In a syringe dispenser, a screw inside a closed column moves a pusher outside it. This part joins the two.

Measured forward from the mounting face of a rail carriage, and from its centre:
- Carriage: M3 threads 25 mm across and 20 mm up and down.
- Ball nut: axis 19 mm forward; body 12 mm, flange 16 x 24 mm, two screws 18 mm apart front to back.
- Column wall: outer face at 56 mm, with an upright slot 20 mm wide.
- Pusher: bolts on outside the wall with two M3 screws, 9 mm apart, 4 mm above centre.
- The pusher meets the syringe 72 mm forward, with up to 200 N upward reaction. Drawing back is much lighter.
- A 3 mm pin, 23 mm to the right at mid-height, points back to a home sensor.
- 100 a year.

Offset load is the main issue: 200 N acts 53 mm in front of the nut and puts 10.6 N m on the carriage. One solid piece avoids joints in that path. It is milled from aluminium 6061-T6, 26 mm high, and black anodised.

A wing 8.5 mm thick bolts to the carriage and reaches right to hold the sensor pin. A tongue 18 mm wide reaches 57 mm forward of the mounting face, through the slot with 1 mm of play each side, and ends 1 mm outside the wall. The width also leaves room for the carriage screws' heads beside it.

The nut's flange lies on top, so pushing presses it onto the metal and its screws carry only the draw-back. Beside the 12.1 mm bore 5.9 mm of width remains in all: 10,600 / (5.9 x 26² / 6) = 16 MPa, far below yield.

The part in build123d (millimetres):

```python
"""Plunger slide. Sits on the rail's carriage, takes the nut, and reaches through the column's slot.

Forward is -y. The carriage's mounting face lies at y = -16 and its centre at x = 0, z = 13; the slide's underside is z = 0.
PUSHER_H and PUSHER_SCREW_H are heights in the machine, of which only the difference counts here.
"""

from build123d import *

CLEAR = {2.5: 2.9, 3: 3.4, 4: 4.5, 5: 5.5, 6: 6.6}
LEAD_IN = 0.5
UP = (0, 0, 1)
FRONT = (0, -1, 0)
BACK = (0, 1, 0)
BLOCK_H = 16
BLOCK_ACROSS = 25
BLOCK_ALONG = 20
FINE_NUT_D = 12
FINE_NUT_PCD = 18
FLAG_X = 23
SLIDE_H = 26
PUSHER_H = 135
PLUNGER_Y = -35
TONGUE_W = 18
TONGUE_Y = -73
PUSHER_SCREW_X = 4.5
PUSHER_SCREW_H = 152
WING_T = 8.5


def at_y(y, points):
    return [(a, y, b) for a, b in points]


def at_z(z, points):
    return [(p[0], p[1], z) for p in points]


def grid(a, b, centre=(0, 0)):
    """The corners of a rectangle; two points if one side is 0."""
    return sorted({(centre[0] + i * a / 2, centre[1] + j * b / 2) for i in (-1, 1) for j in (-1, 1)})


def seats(points, out, sunk=0):
    return [Plane(Vector(p) - Vector(out) * sunk, z_dir=out).location for p in points]


def patch(a0, a1, b0, b1, corner=0, mode=Mode.ADD):
    with Locations(((a0 + a1) / 2, (b0 + b1) / 2)):
        RectangleRounded(a1 - a0, b1 - b0, corner, mode=mode) if corner else Rectangle(a1 - a0, b1 - b0, mode=mode)


def rod(d, z0, z1, mode=Mode.ADD):
    with Locations((0, 0, (z0 + z1) / 2)):
        Cylinder(d / 2, z1 - z0, mode=mode)


def bore(d, z0, z1):
    rod(d, z0, z1, Mode.SUBTRACT)


def holes(points, out, d, depth):
    """Holes that start at points on a face that looks toward out. One of a screw's own diameter is tapped, but the sensor pin's is reamed for a press fit."""
    with Locations(*seats(points, out)):
        bore(d, -depth, 0)


def lead_in(points, out, d, size=LEAD_IN):
    """The chamfer at the mouth of a bore."""
    with Locations(*seats(points, out)):
        Cone(d / 2, d / 2 + size, size, align=(Align.CENTER, Align.CENTER, Align.MAX), mode=Mode.SUBTRACT)


with BuildPart() as slide:
    with BuildSketch():
        patch(-17, FLAG_X + 3, -BLOCK_H - WING_T, -BLOCK_H)
        patch(-TONGUE_W / 2, TONGUE_W / 2, TONGUE_Y, -BLOCK_H)
    extrude(amount=SLIDE_H)
    holes([(0, PLUNGER_Y, SLIDE_H)], UP, FINE_NUT_D + 0.1, SLIDE_H)
    lead_in([(0, PLUNGER_Y, SLIDE_H)], UP, FINE_NUT_D + 0.1)
    holes(at_z(SLIDE_H, grid(0, FINE_NUT_PCD, (0, PLUNGER_Y))), UP, CLEAR[3], SLIDE_H)
    holes(at_y(-BLOCK_H - WING_T, grid(BLOCK_ACROSS, BLOCK_ALONG, (0, SLIDE_H / 2))), FRONT, CLEAR[3], WING_T)
    holes(at_y(TONGUE_Y, grid(2 * PUSHER_SCREW_X, 0, (0, PUSHER_SCREW_H - PUSHER_H))), FRONT, 3, 12)
    holes([(FLAG_X, -BLOCK_H, SLIDE_H / 2)], BACK, 3, WING_T)

result = slide.part
```
